The chest closes the front and both sides of a wind-up robot's torso. Datum: middle of its lower edge; x left, y rearward, z up; mm.

- Torso outline: (±23, 18.5), (±23, −18.5), crease (0, −25); 50 high.
- Floor below, 0.4 thick: openings 3.24 wide, 10.6 from the crease on each front face.
- Back panel, 0.25 thick, outer face y = 18.5: corner openings 4.24 wide at z = 5, 25 and 44.5.
- Roof on top, its rim 0.8 inside the outline. Its 3 mm tabs come down at y = ±12.6 on both sides and 17 from the crease, and need an edge to grip.
- Arm rod at y 0, z 44.5: 1.8 thick left, 1.5 right. Springs press both walls inward there with 8 N, against a post inside.
- Key, 5.6 across corners, enters left at y 0, z 19.5.
- Legs swing inside, out to x = ±22.69.
- Full-colour artwork; indoors; 20,000 a year.

Three sides in one strip leave only the two rear corners to join, and the artwork runs round unbroken. The strip is 0.25 mm DC01 steel, printed flat, then pierced, trimmed and folded in a progressive die. That keeps the inner wall faces at x = ±22.75, just clear of the legs. The crease has an outer radius of 4 mm and the corners 1 mm.

The top edges turn in as ledges 2.8 mm wide. They carry the roof and stiffen the thin walls. Each face has its own ledge, stopping short of the corners, so every fold is straight. Six notches in the ledges let the roof's tabs through to fold underneath.

Three 4 mm tabs on each rear edge go through the back, and two 3 mm tabs go through the floor. The rod holes are 2.0 and 1.7 mm, 0.1 mm clear all round. The 7 mm key hole leaves 0.7 mm round the key's corners.

The model, in FreeCAD:

```python
"""Chest. The creased chest and both side walls, in one folded strip."""

import math
import FreeCAD as App
import Part
from FreeCAD import Vector

tin = 0.25
stout = 0.4  # lacquered sheet of the floor
bend_r = 0.3  # inside radius of bends made in a die
fold_r = 0.15  # inside radius of tabs folded by hand
tab_w, tab_lap = 3, 1.6  # a tab's width, and how far it lies on what it holds
slot_play = 0.12  # each side of a tab
shoulder_z = 101.5
arbor_z = 76.5
torso_z, torso_h = 57, 50
torso_x, torso_y, prow_y = 23, 18.5, 25  # half width, half depth at the sides, depth to the chest's crease
corner_r, crease_r = 1, 4
ledge_w = 2.8  # the walls' top edges turn in under the deck
key_hole_d = 7
seam_tab_w, seam_tab_z = 4, (5, 25, 44.5)  # tabs of the side walls that hold the back
chest_tab_at = 10.6
deck_inset = 0.8
deck_tab_y, deck_tab_at = 12.6, 17
rod_d = 1.8
rod_tail_d = 1.5
run_play = 0.1
rod_ds = {1: rod_d, -1: rod_tail_d}
UP, DOWN = Vector(0, 0, 1), Vector(0, 0, -1)
SIDES = (1, -1)


def edge_of(a, b):
    """The direction from a to b, and the normal on its left."""
    along = (b - a).normalize()
    return along, UP.cross(along)


def inset(points, by):
    """An anticlockwise polygon with every side moved in."""
    moved = []
    for before, here, after in zip(points[-1:] + points, points, points[1:] + points[:1]):
        n1, n2 = edge_of(before, here)[1], edge_of(here, after)[1]
        moved.append(here + (n1 + n2) * (by / (1 + n1.dot(n2))))
    return moved


def rounded(points, radii):
    """A polygon with a radius at each corner; 0 leaves it sharp."""
    corners = []
    for before, here, after, r in zip(points[-1:] + points, points, points[1:] + points[:1], radii):
        if r:
            back, onward = (before - here).normalize(), (after - here).normalize()
            half = back.getAngle(onward) / 2
            reach = r / math.tan(half)
            middle = here + (back + onward).normalize() * (r / math.sin(half) - r)
            corners.append([here + back * reach, middle, here + onward * reach])
        else:
            corners.append([here])
    edges = []
    for corner, following in zip(corners, corners[1:] + corners[:1]):
        if len(corner) == 3:
            edges.append(Part.Arc(*corner).toShape())
        edges.append(Part.LineSegment(corner[-1], following[0]).toShape())
    return Part.Face(Part.Wire(edges))


def root(at, onward, side):
    """Where a flange or tab leaves a sheet: the middle of the edge, on the face toward which it folds."""
    return App.Placement(at, App.Rotation(onward.cross(side), onward, side, "ZXY"))


def leaf(width, length, t, corner):
    """The flat end of a flange, along y, with its far corners rounded."""
    points = [
        Vector(-width / 2, 0, 0),
        Vector(width / 2, 0, 0),
        Vector(width / 2, length, 0),
        Vector(-width / 2, length, 0),
    ]
    return rounded(points, [0, 0, corner, corner]).extrude(Vector(0, 0, -t))


def flange(place, width, length, t, angle=90, r=bend_r, corner=0.5, straight=0):
    """Sheet that runs straight on from a root, bends, and ends in a flat of that length."""
    hinge, axis = Vector(0, straight, r), Vector(1, 0, 0)
    section = Part.Face(Part.makePolygon([
        Vector(-width / 2, straight, -t),
        Vector(-width / 2, straight, 0),
        Vector(width / 2, straight, 0),
        Vector(width / 2, straight, -t),
        Vector(-width / 2, straight, -t),
    ]))
    bent = section.revolve(hinge, axis, angle)
    if straight:
        bent = bent.fuse(Part.makeBox(width, straight, t, Vector(-width / 2, 0, -t)))
    if length:
        flat = leaf(width, length, t, corner).translated(Vector(0, straight, 0))
        bent = bent.fuse(flat.rotated(hinge, axis, angle))
    return bent.transformed(place.toMatrix())


def tab(place, through, t, closed, width=tab_w, lap=tab_lap):
    """A tab that passes through so much sheet and is folded down on its far face."""
    straight = through - fold_r
    if closed:
        return flange(place, width, lap, t, r=fold_r, corner=0.7, straight=straight)
    flat = leaf(width, straight + math.pi / 2 * (fold_r + t / 2) + lap, t, 0.7)
    return flat.transformed(place.toMatrix())


def slot(place, t, width=tab_w, behind=slot_play, before=0, deep=2, play=slot_play):
    """The opening for the tab at that root; it may run further behind the tab, and start before the root."""
    opening = Part.makeBox(
        width + 2 * play, before + deep, play + t + behind,
        Vector(-width / 2 - play, -before, -t - behind),
    )
    return opening.transformed(place.toMatrix())


torso_plan = [
    Vector(-torso_x, torso_y, 0),
    Vector(-torso_x, -torso_y, 0),
    Vector(0, -prow_y, 0),
    Vector(torso_x, -torso_y, 0),
    Vector(torso_x, torso_y, 0),
]
wall_h = torso_h - bend_r - tin
chest_face = math.hypot(torso_x, prow_y - torso_y)


def on_chest(side, from_crease, inward, z):
    """A point of one half of the chest, so far inside its outer face, and that half's inward normal."""
    along, left = edge_of(Vector(0, -prow_y, 0), Vector(side * torso_x, -torso_y, 0))
    return Vector(0, -prow_y, z) + along * from_crease + left * (side * inward), left * side


def chest_floor_tabs(z):
    return [root(at, DOWN, inward) for at, inward in (on_chest(s, chest_tab_at, tin, z) for s in SIDES)]


def seam_tabs():
    return [
        root(Vector(s * (torso_x - tin), torso_y - tin, z), Vector(0, 1, 0), Vector(-s, 0, 0))
        for s in SIDES for z in seam_tab_z
    ]


def deck_tabs(z):
    inward = deck_inset + tin
    at_sides = [
        root(Vector(s * (torso_x - inward), y, z), DOWN, Vector(-s, 0, 0))
        for s in SIDES for y in (-deck_tab_y, deck_tab_y)
    ]
    return at_sides + [root(at, DOWN, normal) for at, normal in (on_chest(s, deck_tab_at, inward, z) for s in SIDES)]


closed = True

ledge = ledge_w - bend_r - tin
outer = rounded(torso_plan, [0, corner_r, crease_r, corner_r, 0]).extrude(UP * wall_h)
inner = rounded(inset(torso_plan, tin), [0, corner_r - tin, crease_r - tin, corner_r - tin, 0]).extrude(UP * wall_h)
back = Part.makeBox(2 * torso_x + 2, tin + 1, wall_h + 2, Vector(-torso_x - 1, torso_y - tin, -1))
chest = outer.cut(inner).cut(back)

ledges = []
for s in SIDES:
    side_root = root(Vector(s * (torso_x - tin), 0.4, wall_h), UP, Vector(-s, 0, 0))
    ledges.append(flange(side_root, 2 * torso_y - 3.6, ledge, tin))
    at, inward = on_chest(s, chest_face / 2 - 0.6, tin, wall_h)
    ledges.append(flange(root(at, UP, inward), chest_face - 4.2, ledge, tin))
chest = chest.multiFuse(ledges).removeSplitter()

for p in deck_tabs(torso_h):
    chest = chest.cut(slot(p, tin, behind=deck_inset + 0.5, before=0.1, deep=0.9))

tabs = [tab(p, stout, tin, closed) for p in chest_floor_tabs(0)]
tabs += [tab(p, tin, tin, closed, seam_tab_w, 1.1) for p in seam_tabs()]
chest = chest.multiFuse(tabs)

for s in SIDES:
    chest = chest.cut(Part.makeCylinder(
        rod_ds[s] / 2 + run_play, torso_x + 1, Vector(0, 0, shoulder_z - torso_z), Vector(s, 0, 0)
    ))
chest = chest.cut(Part.makeCylinder(
    key_hole_d / 2, torso_x + 1, Vector(0, 0, arbor_z - torso_z), Vector(1, 0, 0)
))

result = chest.removeSplitter()
Part.show(result)
```
